In a walking toy robot, two parallel cranks must carry a swivel disc round an upright circle of 3.5 mm radius without tilting it, at about 100 turns a minute. From the midpoint between the crank eccentrics, these lie at y = ±10.23 and have nylon tracks 12.6 mm across and 4 mm wide; the disc's centre is 21.5 mm below, the disc is 6 mm thick, and its mortise is 5.06 by 3.66 mm. The legs push the disc down with 31 N in walking, and with 94 N acting 20.5 mm off its centre if one is held. A second yoke moves beside this one in the opposite phase, and the need is 100,000 a year.

A flat plate with two eyes and a stem does this. Because both eyes follow the same circle, the plate can't rotate. It is acetal, which runs well on the nylon tracks, and 3.6 mm thick, so it has 0.4 mm of float on the track and fills the mortise. A constant thickness also makes a simple mould, parted at mid-plane.

The eyes are bored 12.8 mm for 0.2 mm of play and have 2 mm of wall. The stem is 7 mm wide and steps down to 5 mm at the disc, and the step stops the disc from above. Below the disc a 2 mm cross pin carries it.

In walking the legs pull the stem in tension. At the pin's hole 3.03 × 3.6 mm = 10.9 mm² remain, which gives 2.8 MPa. A held leg is worse: 94 N × 20.5 mm = 1.9 N m tilts the disc, more than the 5 mm stem can bear unless neighbouring parts stop the tilt. That must be tested.

CAD program (OpenSCAD, mm):

```openscad
// Short yoke.

$fn = 96;

PLAY = 0.2;
PIN = 2;
GRIP = 0.03;
MODULE = 0.6;
PINION_TEETH = 10;
WHEEL_TEETH = 30;
MESH = MODULE * (PINION_TEETH + WHEEL_TEETH) / 2;
SWIVEL_HALF = 3;
LEVEL = 97;
SHEAVE_D = 12.6;
YOKE_THICK = 3.6;
STEM = 7;
CRANK_Z = 118.5;
CRANK_SPREAD = 31.5;

CRANK_Y = MESH * cos(CRANK_SPREAD);
drop = LEVEL - CRANK_Z;
eye = SHEAVE_D / 2 + 2.1;
shoulder = drop + SWIVEL_HALF;
foot = drop - 7.4;
foot_r = 0.8;
pin_z = drop - SWIVEL_HALF - PIN / 2;
pin_d = PIN - GRIP;
eps = 0.1;

// The chamfer at the mouth of a hole that runs down from z = 0.
module lead_in(d, size) {
    translate([0, 0, -size - eps])
        cylinder(h = size + 2 * eps, r1 = d / 2 - eps, r2 = d / 2 + size + eps);
}

module outline() {
    // crossbar and stem, with fillets between them
    offset(r = -1.5) offset(delta = 1.5) {
        hull()
            for (y = [-CRANK_Y, CRANK_Y])
                translate([y, 0]) circle(eye);
        translate([-STEM / 2, shoulder]) square([STEM, -shoulder]);
    }

    // narrower foot, which takes the pin
    hull() {
        for (side = [-1, 1])
            translate([side * (STEM / 2 - 1 - foot_r), foot + foot_r]) circle(foot_r);
        translate([-(STEM / 2 - 1), shoulder]) square([STEM - 2, 1]);
    }
}

// Drawn in (y, z) and extruded along x.
rotate([90, 0, 90])
difference() {
    linear_extrude(YOKE_THICK, center = true)
        difference() {
            outline();
            for (y = [-CRANK_Y, CRANK_Y])
                translate([y, 0]) circle(d = SHEAVE_D + PLAY);
            translate([0, pin_z]) circle(d = pin_d);
        }

    for (side = [0, 1])
        mirror([0, 0, side])
            translate([0, pin_z, YOKE_THICK / 2]) lead_in(pin_d, 0.3);
}
```
